Between a regulator's range spring and its thin metal diaphragm, a plate must spread the spring's force and keep the spring central.

Datum: the diaphragm's upper face at its centre, z = 0.
- The diaphragm is 0.1 mm steel. It is to be pressed flat up to 18 mm diameter; outside that a bead rises 0.66 mm and must not be touched or cut.
- Spring: 15 mm inside, 23 mm outside, ground end at z = 3.8, up to 640 N.
- Housing: guide bore 27.5 mm; a shoulder at z = 4.2, open to 24.5 mm, must catch the plate when gas lifts it.
- Stroke: 0.3 mm down, 0.4 mm up.
- Dry side, no process gas, indoor air.
- 3,000 a year.

Nothing here touches the process gas, so mild steel turned from bar and zinc plated is enough.

The underside is a boss with a 0.6 mm rounded edge, flat to exactly 18 mm. Without the rounding, the diaphragm would bend over a corner at every stroke. The boss is 1.3 mm high and holds the wide rim clear of the 0.66 mm bead.

The rim is 27.3 mm across and 2.5 mm thick. It slides in the housing with 0.1 mm a side, which keeps the plate central. The bore does not keep it from tilting, for the rim measures only 27.4 mm from corner to corner. It also reaches past the 24.5 mm opening, and the shoulder catches it after 0.4 mm. If the plate rocks about its centre from rest, one side rising as the other sinks, it meets the shoulder at about 1.7°.

On top, a spigot of 14.6 mm, 3 mm high, enters the spring with 0.2 mm a side. Its chamfered end lets the fitter drop the spring on without looking for the centre.

CAD program (build123d, mm):

```python
"""Diaphragm plate. z = 0 is the face that the spring stands on, 3.8 above the diaphragm's upper face."""

from build123d import *

EDGE = 0.3  # broken edges
PLATE_BOSS = 18
CLAMP_R = 0.6
PLATE_H = 3.8
PLATE_RIM = 2.5
PLATE_D = 27.3
SPIGOT_D, SPIGOT_H = 14.6, 3
SPIGOT = [(SPIGOT_D, 0), (SPIGOT_D, SPIGOT_H - 0.5), (SPIGOT_D - 1, SPIGOT_H)]
PLATE = [(PLATE_BOSS + 2 * CLAMP_R, -PLATE_H), (PLATE_BOSS + 2 * CLAMP_R, -PLATE_RIM), (PLATE_D, -PLATE_RIM), (PLATE_D, -EDGE),
         (PLATE_D - 2 * EDGE, 0), *SPIGOT]


def half(section):
    """The half face between a section and the Z axis."""
    points = [(0, section[0][1]), *section, (0, section[-1][1])]
    return Face(Wire.make_polygon([(d / 2, 0, z) for d, z in points]))


with BuildPart() as plate:
    revolve(half(PLATE), Axis.Z)
    fillet(plate.edges().filter_by(GeomType.CIRCLE).sort_by(Axis.Z)[0], CLAMP_R)

result = plate.part
```
